1,200 a year: upright rods on which a robot's sprung wheel carriers slide. Heights count from the top face of the 8 mm chassis plate.

- Foot: an 8 H7 hole through the plate fixes the position; an M5 screw comes from below.
- Top: a 4 mm tray with a 5.5 hole lies at 136, clamped by an M5 screw.
- Between: two 12 mm linear ball bushings travel from 8 to 110.
- Above them a spring cup, bore 12.2, reaches from 110 to 119. An M10 lock nut, 11.4 high, sits on it and sets the spring's preload.

The worst side load is a skid, about 375 N at one bushing. The foot screw is tightened with the carrier already on, so the rod must be held from the top. Indoor dust, no water.

Balls rolling on the rod call for a hard, true surface, so it is turned from C45, induction hardened and ground to 11.97 mm. Held at both ends, it is weakest at the relief under its thread: with the upper bushing at its highest, 375 N × 95 / 136 × 22 mm = 5.8 N·m, about 124 MPa.

The plain shank runs to 114. That covers the bushings' travel and still guides the first 3 mm of the cup. Above it a 3 mm relief, 7.8 in diameter, lets the M10 thread finish cleanly; the thread then runs to the top.

At the foot a 7.98 spigot, 3.5 long, centres the rod in its seat, while the shoulder stands on the plate and sets it upright. Both ends are tapped M5, 12 deep. Two flats, 8 across and 5 long, at the very top take a spanner while the foot screw is tightened.

The part in FreeCAD (millimetres):

```python
"""Guide rod."""

import FreeCAD as App
import Part
from FreeCAD import Vector

SHELL_Z = 78
FLOOR_T = 8
FLOOR_TOP = SHELL_Z + FLOOR_T
TRAY_Z = 222
ROD_D = 12
ROD_PLAY = 0.03
ROD_THREAD = 22
ROD_L = TRAY_Z - FLOOR_TOP
ROD_SEAT, SPIGOT_PLAY, SPIGOT_L = 8, 0.02, 3.5  # each rod stands with a spigot in a reamed seat of the floor plate
ROD_TAP, ROD_RELIEF, ROD_FLATS = (12, 15), (7.8, 3), (8, 5)  # thread and drilled depths; the relief's diameter and width; spanner size and length


def turned(profile):
    """A solid of revolution about z from (radius, height) points."""
    points = [Vector(x, 0, z) for x, z in profile]
    face = Part.Face(Part.makePolygon(points + points[:1]))
    return face.revolve(Vector(0, 0, 0), Vector(0, 0, 1), 360)


r, spigot, shoulder = (ROD_D - ROD_PLAY) / 2, (ROD_SEAT - SPIGOT_PLAY) / 2, ROD_L - ROD_THREAD
(thread, drilled), (relief, width), (flats, flat_l) = ROD_TAP, ROD_RELIEF, ROD_FLATS

# M10 on the top
rod = turned([(0, -SPIGOT_L), (spigot - 0.5, -SPIGOT_L), (spigot, 0.5 - SPIGOT_L), (spigot, 0), (r, 0), (r, shoulder - 0.8), (r - 0.8, shoulder), (relief / 2, shoulder),
              (relief / 2, shoulder + width), (5, shoulder + width), (5, ROD_L - 1), (4, ROD_L), (0, ROD_L)])

# M5 in both ends
tap = turned([(0, 0), (2.5, 0), (2.5, -thread), (2.1, -thread), (2.1, -drilled), (0, -drilled - 1.3)])
rod = rod.cut(tap.translated(Vector(0, 0, ROD_L)))
rod = rod.cut(tap.rotated(Vector(0, 0, 0), Vector(1, 0, 0), 180).translated(Vector(0, 0, -SPIGOT_L)))

for x in (-ROD_D / 2, flats / 2):
    rod = rod.cut(Part.makeBox((ROD_D - flats) / 2, ROD_D, flat_l, Vector(x, -ROD_D / 2, ROD_L - flat_l)))

result = rod
Part.show(result)
```
